People handle this robot in the pits, so its weapon shell must be locked to the chassis by one loose piece, put in and drawn out from above by hand. One a year.

Depths are below the top of the shell's cap, on a line 100 mm from the shell's axis.
- Cap and sheet, down to 15 mm: 13.5 mm hole.
- Clamp ring, 15 to 27 mm: 13 mm hole. A sprung 3.5 mm ball presses in from the side at 22 mm.
- Pulley web, 198 to 206 mm: 13.5 mm hole.
- Chassis deck, 241.5 to 251 mm: six 13.5 mm holes, 60 degrees apart.

It must not fall through, nor drop out when the robot is turned over. A 30 mm split ring, 2.2 × 3 mm in section, is its handle. If the motors start by mistake, 55 N m acts on the shell. Expect damp and rough handling.

At 100 mm from the axis, 55 N m is 550 N across the pin. The open span is the 35.5 mm between pulley and deck. Taken as a cantilever that is 19.5 N m, or 97 MPa in a 12.7 mm bar, which tempered 42CrMo4 takes easily. The pin is turned from bar as sold and zinc-plated against damp.

It reaches 264 mm down, 13 mm past the deck, and its last 4 mm taper to find the hole. If no deck hole lies below, the pin stands more than 20 mm too high, and anyone can see that the shell isn't locked.

A retaining clip in a 10 mm groove rests on the cap and stops the pin from falling through. At 22 mm a cove 0.75 mm deep runs all round, so the ball drops in however the pin is turned. The top 11 mm are milled to a 4 mm flat with a 4.5 mm hole for the ring.

CAD program (build123d, mm):

```python
"""Locking pin."""

import math
from build123d import *

CONE_Z = 421  # underside of the sheet, on the clamp ring, above the floor
CONE_T = 3.04
CAP_T = 12
CAP_Z = CONE_Z + CONE_T
TOP_Z = CAP_Z + CAP_T
LOCK_D, LOCK_PROUD = 12.7, 26
LOCK_BELOW = 264
CLIP_GROOVE = 10
CLIP_T = 1.2
CATCH_Z, COVE_R, COVE_DEPTH = CONE_Z - 7, 3, 0.75
EYE_T, EYE_H, EYE_HOLE, EYE_Z = 4, 11, 4.5, LOCK_PROUD - 4.5  # the pin's flat end, for a ring that takes a finger or a lanyard
LOCK_OUTSIDE = [(LOCK_D - 4, -LOCK_BELOW), (LOCK_D, 4 - LOCK_BELOW), (LOCK_D, -0.1), (CLIP_GROOVE, -0.1), (CLIP_GROOVE, CLIP_T), (LOCK_D, CLIP_T), (LOCK_D, LOCK_PROUD, 1)]


def chamfered(corners):
    """The points of a closed outline whose corners (x, y) or (x, y, chamfer) are given in order."""
    points = []
    for k, (x, y, *size) in enumerate(corners):
        for other in (corners[k - 1], corners[(k + 1) % len(corners)]) if size else ():
            share = size[0] / math.dist((x, y), other[:2])
            points.append((x + (other[0] - x) * share, y + (other[1] - y) * share))
        if not size:
            points.append((x, y))
    return points


def half_section(outside, inside=None):
    """The outline (r, z) that a turned piece is revolved from."""
    inside = inside or [(0, outside[0][1]), (0, outside[-1][1])]
    return chamfered([(d / 2, *rest) for d, *rest in outside + inside[::-1]])


EYE = Pos(0, EYE_T / 2, EYE_Z) * Rot(-90, 0, 0)

with BuildPart() as pin:
    with BuildSketch(Plane.XZ):
        Polygon(*half_section(LOCK_OUTSIDE), align=None)
        with Locations((LOCK_D / 2 - COVE_DEPTH + COVE_R, CATCH_Z - TOP_Z)):
            Circle(COVE_R, mode=Mode.SUBTRACT)
    revolve(axis=Axis.Z)
    with Locations(*[(0, side * (EYE_T + LOCK_D) / 2, LOCK_PROUD) for side in (1, -1)]):
        Box(LOCK_D, LOCK_D, 2 * EYE_H, mode=Mode.SUBTRACT)
    with Locations(EYE):
        Hole(EYE_HOLE / 2, LOCK_D)

result = pin.part
```
